- Holds the operator's controls behind a window in a vehicle's sloping steel nose. 20 a year.
- Datum: on the slope's centre line at its top crease; x across, y up the slope.
- Window: half-width 201 from y -17 to -90, narrowing to 160 at y -112. The panel closes it from behind, for good.
- Six standard 22 mm operators with ring nuts: emergency stop at (124, -65) with a 60 mm collar; others at (-173, -62), (-133, -62), (-93, -62), (181, -38), (181, -77).
- Text display at (12, -64): bezel 147 x 73, body 119 x 55, four M3 screws at ±67, ±28 from its centre.
- Load: a hand striking the emergency stop.
- Indoors, painted with the nose.

A panel set behind the window hides its own edge and keeps the openings for the controls out of the folded nose. I cut it from 3.04 mm S235. It welds to a steel nose, takes the same paint, and doesn't flex when someone hits the stop. The 22 mm operators clamp it with their ring nuts.

The outline follows the window and laps it by 8 mm at the top, sides and foot, enough for a weld from behind. Its corners have a radius of 6 mm.

The operators get 22.3 mm holes, the standard size. The display's opening is 120 x 56 with 2 mm corners, half a millimetre free all round, and its bezel covers the cut edge. The M3 screws pass through 3.4 mm holes from behind. Everything is flat and laser-cut, so a changed set of controls needs only a new cutting file.

The model, in FreeCAD:

```python
"""Control panel."""

import math

import FreeCAD as App
import Part
from FreeCAD import Vector

SHEET = 3.04
FREE = {3: 3.4, 4: 4.5, 5: 5.5, 6: 6.6, 8: 9, 10: 11, 12: 13.5, 16: 17.5}
PANEL_WINDOW = [(201, -17), (201, -90), (160, -112)]
DISPLAY_AT = (12, -64)
DISPLAY_CUT = (120, 56)
DISPLAY_HOLES = [(x, y) for x in (-67, 67) for y in (-28, 28)]
CONTROL_HOLE = 22.3  # IEC 60947-5-1
CONTROLS = {"Key switch": (-173, -62), "Reset button": (-133, -62), "Start button": (-93, -62), "Ready lamp": (181, -38), "Lift switch": (181, -77)}
STOP_AT = (124, -65)


def around(centres, pattern):
    return [(cx + x, cy + y) for cx, cy in centres for x, y in pattern]


def symmetric(half):
    return half + [(-x, *rest) for x, *rest in reversed(half)]


def outline(corners):
    """A polygon; a third number rounds its corner."""
    points = [Vector(x, y, 0) for x, y, r in corners]
    arcs = []
    for i, (x, y, r) in enumerate(corners):
        p = points[i]
        u = (points[i - 1] - p).normalize()
        v = (points[(i + 1) % len(points)] - p).normalize()
        half_angle = u.getAngle(v) / 2
        setback = r / math.tan(half_angle)
        middle = p + (u + v).normalize() * (r / math.sin(half_angle) - r)
        arcs.append((p + u * setback, middle, p + v * setback))
    edges = []
    for i, (start, middle, end) in enumerate(arcs):
        edges.append(Part.LineSegment(arcs[i - 1][2], start).toShape())
        edges.append(Part.Arc(start, middle, end).toShape())
    return Part.Face(Part.Wire(edges))


def rectangle(centre, w, h, r):
    corners = [(-w / 2, -h / 2), (w / 2, -h / 2), (w / 2, h / 2), (-w / 2, h / 2)]
    return outline([(x, y, r) for x, y in around([centre], corners)])


def drill(points, d, depth):
    return [Part.makeCylinder(d / 2, depth, Vector(x, y, -depth)) for x, y in points]


controls = [STOP_AT, *CONTROLS.values()]
display = True

(x, top), (_, knee), (foot_x, foot) = PANEL_WINDOW
lap = 8
piece = outline(symmetric([(x + lap, top + lap, 6), (x + lap, knee - lap / 2, 6), (foot_x + lap / 2, foot - lap, 6)])).extrude(Vector(0, 0, -SHEET))
cuts = drill(controls, CONTROL_HOLE, SHEET)
if display:
    cuts.append(rectangle(DISPLAY_AT, *DISPLAY_CUT, 2).extrude(Vector(0, 0, -SHEET)))
    cuts += drill(around([DISPLAY_AT], DISPLAY_HOLES), FREE[3], SHEET)

result = piece.cut(cuts)
Part.show(result)
```
